- Conductor for the third phase of a 250 A, 415 V board: from the main switch to ten branch links.
- Datum: middle of the busbar run, y up; z = 0 is the seat in the insulating housing, positive to the front.
- Housing: a groove 20.6 wide, from y = -270 to 270, supports it sideways all along. Behind the bar, an air channel 14 wide and 7 deep leaves room for the ends of the screws. The next phase is 35 away.
- Branch links lie on its front face, each held by an M4 screw with about 5.5 of thread past the link: first at y = 225, then every 54 down to -261.
- Switch pad: M8 bolt at y = -325.5, seat at z = -16, in a recess 25 wide that ends at y = -336.
- Fault: 25 kA, about 16 N per mm sideways.
- Warm, dry, enclosed.
- 3,000 a year.

Flat copper bar fits the groove as it comes: 20 x 5 ETP. At 250 A that is 2.5 A/mm², and 250 / 80 = 3.1 A/mm² across a tapped hole. The 5 mm also gives the M4 screws seven turns of thread, so no nuts are needed behind a bar that lies in a housing.

The bar is cut, bent, drilled in a jig, tapped and tinned 5 µm for its joints. It steps down 16 mm to the switch at 45 degrees, with an inside radius of 7.5, one and a half thicknesses. The bend starts at y = -279, outside the housing and 18 from the last tapped hole.

The pad end has an 8.4 mm hole and stops 9.5 past its centre, 1 mm short of the recess's end. Fault forces need no stiffer section. The groove carries the bar down to y = -270; over the free 55.5 from there to the switch bolt, 16 N per mm gives at most 16 x 55.5² / 8 = 6,160 N·mm. On 5 x 20² / 6 = 333 mm³ that is 18.5 N/mm², which even soft copper stands.

The part in build123d (millimetres):

```python
"""Right phase bar."""

from build123d import *

T, R = 1.5, 1.5  # sheet, inside bend radius
TRAY_H = 28
PITCH, MODULES, WAYS = 18, 5, 6  # pole pitch; modules, and branch bars in each
MODULE_L = WAYS * PITCH
BUS_L = MODULES * MODULE_L
BUS_Z = 160
BAR_W = 20
BAR_T = 5
BAR_R = 7.5
BAR_SEAT = 18
WAY_AT = [(BUS_L - PITCH) / 2 - k * PITCH for k in range(MODULES * WAYS)]  # from the top: L1, L2, L3, L1 ...
SWITCH = (105, 161, 70)
PAD_Y = 70
PAD_TOP = 30
SHROUD_L = 45
SWITCH_Z = BUS_Z - BUS_L / 2 - SHROUD_L - SWITCH[1] / 2
CRANK_AT, CRANK = -BUS_L / 2 - 12, TRAY_H + BAR_SEAT - PAD_TOP  # the phase bar steps down at 45 degrees
BAR_HOLE = SWITCH_Z + PAD_Y - BUS_Z
BAR_ENDS = (BAR_HOLE - 9.5, BUS_L / 2 - 1)


def folded(path, t=T, r=R):
    """Section of a bent sheet: the path is one face, and the metal lies to its left."""
    points = [Vector(p) for p in path]
    normals = [(b - a).normalized().rotate(Axis.Z, 90) for a, b in zip(points, points[1:])]
    pairs = list(zip(normals[:1] + normals, normals + normals[-1:]))
    others = [p + (a + b) * (t / (1 + a.dot(b))) for p, (a, b) in zip(points, pairs)]
    with BuildSketch() as section:
        Polygon(*points, *others[::-1], align=None)
        for p, q, (a, b) in list(zip(points, others, pairs))[1:-1]:
            inner, outer = (q, p) if a.cross(b).Z > 0 else (p, q)
            fillet(section.vertices().sort_by_distance(inner)[0], r)
            fillet(section.vertices().sort_by_distance(outer)[0], r + t)
    return section.sketch


def circles(*patterns):
    """A sketch of holes; each pattern is a diameter and its places."""
    with BuildSketch() as holes:
        for d, places in patterns:
            with Locations(*places):
                Circle(d / 2)
    return holes.sketch


phase = 2

path = [(BAR_ENDS[0], -CRANK), (CRANK_AT - CRANK, -CRANK), (CRANK_AT, 0), (BAR_ENDS[1], 0)]
with BuildPart() as bar:
    extrude(Plane.YZ * folded(path, BAR_T, BAR_R), BAR_W / 2, both=True)
    extrude(circles((4, [(0, y) for y in WAY_AT[phase::3]]), (8.4, [(0, BAR_HOLE)])), CRANK, both=True, mode=Mode.SUBTRACT)

result = bar.part
```
